We need the left outer skin of a heated laboratory cabinet, 800 a year. It closes the side between front post and rear cover, and comes off for service.

Measure y from the cabinet's front and z from the bench.
- It lies on two upright flanges in one plane. Their pilot holes for 4.2 mm tapping screws are at y = 70 and 570, z = 150, 310, 470 and 630.
- The front post, 1 mm thick, laps over it as far as y = 92 and shares the front screws. The rear cover starts at y = 590.5.
- The frame's top is at z = 130. The lid's underside is at z = 649 and wants a ledge to lie on. Its skirt laps over the skin's outside down to z = 640. Screws and elastic adhesive hold the lid to the cabinet.
- A 12 mm gas tube comes out at y = 325, z = 168.
- A drain tube ends at y = 150, z = 141; a hose or an 18 mm cap is pushed on from outside.
- A 120 g logger hangs on two 4.2 mm tapping screws at y = 415, z = 471 and 559.

The room is dry, but the skin is wiped with ethanol.

The panel carries little more than itself, so 1 mm DC01 sheet is enough, laser cut, bent once and powder coated.

It runs from y = 55 to 589.5. The front edge hides under the post, and 1 mm stays open to the rear cover. A 14 mm flange, bent inward at z = 649, is the lid's ledge and stiffens the top edge.

Eight 4.8 mm holes clear the tapping screws. The logger's two holes are 3.3 mm, because its screws bite into this sheet.

The gas tube passes a 13 mm hole. At the drain the lower edge has a notch 45 mm wide and 28 mm high with 8 mm corners. It is open below, so the panel lifts away without taking off the hose, and fingers can reach the cap. An equal notch sits at y = 490.

The panel does not come off alone, and so misses the need. The lid's skirt traps its top edge: it would have to drop 9 mm to get free. The hole round the gas tube allows 0.5 mm, and even with the foot swung out past the tube, the top flange lands within 4 mm on the rear upright flange, which ends at z = 644.5. As drawn, the front post, the stacking lugs and the lid come off first, and the lid's adhesive must be cut and then renewed.

The top flange and its bend must be cut away at both ends, to run only from y = 88 to 554. That clears the upright flanges, which reach back to y = 85 and begin again at y = 557.5, and still leaves the lid its ledge. Then the post, the screws and the gas tube's hose or cap come off, the foot swings out past the tube, and the panel draws down from behind the skirt with the lid in place.

The model, in FreeCAD:

```python
"""Left panel."""

import math

import FreeCAD as App
import Part
from FreeCAD import Vector

SIDES = (-1, 1)
PILOT, TAPPING_CLEAR = 3.3, 4.8  # for tapping screws 4.2
FRAME_TOP = 130
HALF = 535
TOP = 650
SKIN = 1
MID_Z = (FRAME_TOP + TOP) / 2
FLANGE_X = HALF - 2 * SKIN
ROOF = TOP - SKIN
PANEL_FRONT = 55
REAR_SEAM = 590
COVER_ROWS = (-240, -80, 80, 240)
POST_SCREWS = [(70, MID_Z + z) for z in COVER_ROWS]
PANEL_SCREWS = [(570, MID_Z + z) for z in COVER_ROWS]
NOTCHES_Y, NOTCH_W, NOTCH_H = (150, 490), 45, 28
LOGGER = (415, 515)
INNER = 462.5
SPIGOT_D = 12
GAS_PORT = (325, 168)
X, Y = Vector(1, 0, 0), Vector(0, 1, 0)


def pads(places, size, span, radius):
    width, height = size
    tools = []
    for y, z in places:
        corner = Vector(span[0], y - width / 2, z - height / 2)
        pad = Part.makeBox(span[1] - span[0], width, height, corner)
        along_x = [e for e in pad.Edges if e.BoundBox.XLength > (span[1] - span[0]) / 2]
        tools.append(pad.makeFillet(radius, along_x))
    return tools


def rounds(places, d, span):
    return [Part.makeCylinder(d / 2, span[1] - span[0], Vector(span[0], y, z), X) for y, z in places]


def fold(x, flange, t, span):
    """Sheet with a flange at the top, with an inside radius of one thickness."""
    y = span[0]
    r = t
    cx, cz = x + t + r, ROOF - t - r  # centre of the bend
    k = math.sqrt(0.5)

    def bend(radius):
        return Part.Arc(
            Vector(cx, y, cz + radius),
            Vector(cx - radius * k, y, cz + radius * k),
            Vector(cx - radius, y, cz),
        ).toShape()

    profile = Part.Wire([
        Part.makeLine(Vector(x + flange, y, ROOF), Vector(cx, y, ROOF)),
        bend(r + t),
        Part.makeLine(Vector(x, y, cz), Vector(x, y, FRAME_TOP)),
        Part.makeLine(Vector(x, y, FRAME_TOP), Vector(x + t, y, FRAME_TOP)),
        Part.makeLine(Vector(x + t, y, FRAME_TOP), Vector(x + t, y, cz)),
        bend(r),
        Part.makeLine(Vector(cx, y, ROOF - t), Vector(x + flange, y, ROOF - t)),
        Part.makeLine(Vector(x + flange, y, ROOF - t), Vector(x + flange, y, ROOF)),
    ])
    return Part.Face(profile).extrude(Y * (span[1] - span[0]))


LEFT = (-HALF, -INNER)


def side_panel():
    x = -FLANGE_X - SKIN
    panel = fold(x, 14, SKIN, (PANEL_FRONT, REAR_SEAM - 0.5))
    tools = rounds(POST_SCREWS + PANEL_SCREWS, TAPPING_CLEAR, LEFT)
    tools += pads([(y, FRAME_TOP) for y in NOTCHES_Y], (NOTCH_W, 2 * NOTCH_H), LEFT, 8)
    return panel.cut(tools)


LOGGER_SCREWS = [(LOGGER[0], LOGGER[1] + 44 * side) for side in SIDES]

p = side_panel()
p = p.cut(rounds([GAS_PORT], SPIGOT_D + 1, LEFT))
p = p.cut(rounds(LOGGER_SCREWS, PILOT, LEFT))

result = p
Part.show(result)
```
